Please design the skin round the sides and back of a mobile robot's base; 150 a year, indoors, white. Datum is the floor under the base's centre, x to the side, y to the rear.

The outside must follow x = ±284 and y = 380 with corners of R100, from y = -110 rearward. The deck's underside is at 328 mm. Half a rubber bumper is bonded on, 28 to 49 mm up. M3 threads, countersunk to 3.6 mm at their mouths for the feet of the screw heads, wait behind the skin at height 103: (±284, -100), (±284, 240), (±150, 380); and at height 322: (±284, -80). Heads must lie flush.

On the back sit an 80 mm fan at x = -50, height 215, with screws on a 71.5 mm square; its air inlet at x = 50; and a charging block, 109.5 x 33.5 mm, at x = 0, height 150. In each corner a sensor looks out along the diagonal and 45° down, crossing the skin at height 87. Fitters must get it off with a hex key.

One piece round three sides leaves no seam on the back. I use 2 mm 5052 sheet, which rolls to the large corners without cracking and takes an M3 countersink 1.9 mm deep. A moulding this size would need a costly tool for 150 a year; here every opening is cut by laser in the flat.

The sheet runs from 30 to 327.4 mm, which leaves 0.6 mm under the deck. Fan and inlet each get seven slots, 58 x 5 mm. The charging block has an opening of 110 x 34 mm, so 0.25 mm of play a side. The corner windows are 21 mm wide and 14 mm high; they are cut before rolling and lie at the middle of each bend.

The eight screw holes are drilled in a jig after rolling, because a small error in the bends would otherwise shift them from their threads. White powder coat finishes it.

The part in FreeCAD (millimetres):

```python
"""Rear shell."""

import math
import FreeCAD as App
import Part
from FreeCAD import Vector

SHEET_T = 2
BASE_W = 568
BASE_L = 760
BASE_R = 100
DECK_Z = 328
SKIRT_LOW = 30
GAP_BACK, GAP_BEVEL = -130, 18  # the skin starts 2 behind their sum, at y = -110
CHASSIS_Z = 100
CHASSIS_T = 6
CLIFF_WINDOW = 14
CLIFF_REAR_R = 80
FAN_X = -50
FAN_Z = 215
FAN_HOLES = 35.75
CHARGE_Z = 150
CLEAR = {2: 2.4, 2.5: 2.9, 3: 3.4, 4: 4.5, 5: 5.5, 6: 6.6, 8: 9, 10: 11}  # ISO 273, medium
FLAT_HEAD = 2.24  # ISO 10642, times the thread
FLUSH = 0.25  # how far a countersunk head lies under the face


def corners(x, y):
    return [(a * x, b * y) for a in (-1, 1) for b in (-1, 1)]


def both(points):
    """Points and their mirror images in x."""
    return [(side * x, *rest) for x, *rest in points for side in (-1, 1)]


BASE_FRONT, BASE_SEAM = -BASE_L / 2, GAP_BACK + GAP_BEVEL
SHELL_TOP = DECK_Z - 0.6
SHELL_SCREWS = both([(BASE_W / 2, -100), (BASE_W / 2, 240), (150, -BASE_FRONT)])
SHELL_SCREW_Z = CHASSIS_Z + CHASSIS_T / 2
LUG = (16, 30, 12)
LUG_Y = -80
CHARGE_BLOCK = (110, 34)


def inward(x):
    """The way into the base from a point on a shell's side, or else on its back."""
    return Vector(-math.copysign(1, x), 0, 0) if abs(x) == BASE_W / 2 else Vector(0, -1, 0)


def block(inset, over):
    """The base behind its seam, with round rear corners; it reaches over the seam, the top and the bottom."""
    start = BASE_SEAM + 2 - over
    box = Part.makeBox(BASE_W - 2 * inset, -BASE_FRONT - inset - start, SHELL_TOP - SKIRT_LOW + 2 * over,
                       Vector(inset - BASE_W / 2, start, SKIRT_LOW - over))
    rear = [e for e in box.Edges
            if e.BoundBox.XLength < 0.01 and e.BoundBox.YLength < 0.01 and e.CenterOfMass.y > 0]
    return box.makeFillet(BASE_R - inset, rear)


def slot(length, height):
    """The outline of an upright slot about the origin, in the XZ plane."""
    r = height / 2
    a = length / 2 - r
    return Part.Wire([
        Part.LineSegment(Vector(-a, 0, -r), Vector(a, 0, -r)).toShape(),
        Part.Arc(Vector(a, 0, -r), Vector(a + r, 0, 0), Vector(a, 0, r)).toShape(),
        Part.LineSegment(Vector(a, 0, r), Vector(-a, 0, r)).toShape(),
        Part.Arc(Vector(-a, 0, r), Vector(-a - r, 0, 0), Vector(-a, 0, -r)).toShape(),
    ])


def cliff_window():
    """The cutter of a window in a bend, with the bend's axis on z and the beam along x."""
    rim = slot(1.5 * CLIFF_WINDOW, CLIFF_WINDOW).discretize(Number=49)[:48]
    neutral = BASE_R - SHEET_T / 2
    ends = []
    for d in (BASE_R - SHEET_T - 10, BASE_R - SHEET_T + 10):
        curve = Part.BSplineCurve()
        curve.interpolate(Points=[Vector(d, d * math.tan(p.x / neutral), p.z) for p in rim],
                          PeriodicFlag=True, Parameters=[float(i) for i in range(49)])
        ends.append(Part.Wire([curve.toShape()]))
    return Part.makeLoft(ends, True, True)


shell = block(0, 0).cut(block(SHEET_T, 5))

# the fan's grille, the air inlet and the opening of the charge contacts
back = -BASE_FRONT - SHEET_T - 1
through = SHEET_T + 2
tools = []
for x, z in corners(FAN_HOLES, FAN_HOLES):
    tools.append(Part.makeCylinder(CLEAR[4] / 2, through, Vector(FAN_X + x, back, FAN_Z + z), Vector(0, 1, 0)))
grille_slot = Part.Face(slot(58, 5)).extrude(Vector(0, through, 0))
for x in (FAN_X, -FAN_X):
    for i in range(-3, 4):
        tools.append(grille_slot.translated(Vector(x, back, FAN_Z + 9 * i)))
width, height = CHARGE_BLOCK
opening = Part.makeBox(width, through, height, Vector(-width / 2, back, CHARGE_Z - height / 2))
tools.append(opening.makeFillet(3, [e for e in opening.Edges if abs(e.Length - through) < 0.01]))
shell = shell.cut(tools)

# a window in each corner for a cliff sensor's beam
window_z = CHASSIS_Z + CHASSIS_T + CLIFF_REAR_R - BASE_R + SHEET_T / 2
for side, angle in ((1, 45), (-1, 135)):
    window = cliff_window()
    window.Placement = App.Placement(Vector(side * (BASE_W / 2 - BASE_R), -BASE_FRONT - BASE_R, window_z),
                                     App.Rotation(Vector(0, 0, 1), angle))
    shell = shell.cut(window)

# countersunk M3 screws
holes = [(x, y, SHELL_SCREW_Z) for x, y in SHELL_SCREWS] + both([(BASE_W / 2, LUG_Y, DECK_Z - LUG[2] / 2)])
sink = FLAT_HEAD * 3 + 2 * FLUSH
for p in holes:
    way = inward(p[0])
    mouth = Vector(*p) - way * 0.3
    r = sink / 2 + 0.3
    shell = shell.cut(Part.makeCylinder(CLEAR[3] / 2, SHEET_T + 0.8, mouth, way))
    shell = shell.cut(Part.makeCone(r, 0, r, mouth, way))

result = shell
Part.show(result)
```
